A lifting column hangs on a toothed belt 25 mm wide, and each end of the belt is clamped to the column between a toothed plate and this piece, which lies on the belt's smooth back. Both ends should use the same part: 60 a year.

From the middle of the clamp, the toothed plate is 42 long and 40 wide, with four M4 screws at 12.5 along the belt and 16 across it. At the lower end these screws go on into the column. At the upper end the clamp floats, and one M6 screw along the belt, 6 mm above its back, draws it up to set the tension. A belt end pulls with up to 700 N.

As the column moves, the lower clamp passes a guide block whose side is 20.5 from the belt's centre line. Above the belt's back there is 23 mm of room, screw heads included.

The guide block decides the width. At 39 mm the anchor passes it with 1 mm to spare, and the M4 heads, 7 across, just stay within its edge. That leaves only 1.25 mm outside the screw holes, which I accept because the pull runs along the piece.

Length follows the toothed plate, 42 mm, so the belt is pressed over all its clamped teeth. The tension screw is 6 mm above the belt's back, so I make the anchor 12 thick and put the M6 thread in the middle of one end, with 3 mm of metal above and below. It is 18 deep, three diameters. At 700 N the screw sees 700 / 20 = 35 MPa of tension. It is also bent, because the belt's cords lie 1.2 mm under its back and so pull 7.2 mm beside the screw's axis. With the head held square that is 700 x 7.2 = 5040 N mm, and on the thread's section modulus of 12.7 mm3 it adds 397 MPa. A class 8.8 screw yields at 640 MPa and holds the sum of 432 MPa, so the tension screw must be 8.8 or better.

The lower anchor doesn't use that thread, but one part number is simpler than two. With 4 mm screw heads the stack is 16 high, inside the 23 allowed. It is milled from both sides in 6061-T6 and anodised.

The part in CadQuery (millimetres):

```python
"""Belt anchor."""

import cadquery as cq

CLAMP_L = 42
CLAMP_SCREWS = (12.5, 16)
ANCHOR_T = 12
ANCHOR_W = 39  # the Z belt's lower anchor passes beside the ball rail's blocks
COARSE = {3: 0.5, 4: 0.7, 5: 0.8, 6: 1, 8: 1.25, 12: 1.75}
CLEARANCE = {3: 3.4, 4: 4.5, 5: 5.5, 6: 6.6, 8: 9}


def tapped(point, m, thread):
    """Cutter for a blind tapped hole that runs from point along -X."""
    step = COARSE[m]
    d = m - step
    depth = thread + 3 * step
    return (
        cq.Workplane("XY", origin=point)
        .polyline(
            [
                (0, 0),
                (0, m / 2),
                (-thread, m / 2),
                (-thread, d / 2),
                (-depth, d / 2),
                (-depth - 0.3 * d, 0),
            ]
        )
        .close()
        .revolve(360, (0, 0), (1, 0))
    )


anchor = (
    cq.Workplane("XY")
    .box(CLAMP_L, ANCHOR_W, ANCHOR_T, centered=(True, True, False))
    .edges("|Z")
    .fillet(2)
    .faces(">Z")
    .workplane(origin=(0, 0, 0))
    .rarray(2 * CLAMP_SCREWS[0], 2 * CLAMP_SCREWS[1], 2, 2)
    .hole(CLEARANCE[4])
    .cut(tapped((CLAMP_L / 2, 0, ANCHOR_T / 2), 6, 18))
)

result = anchor
```
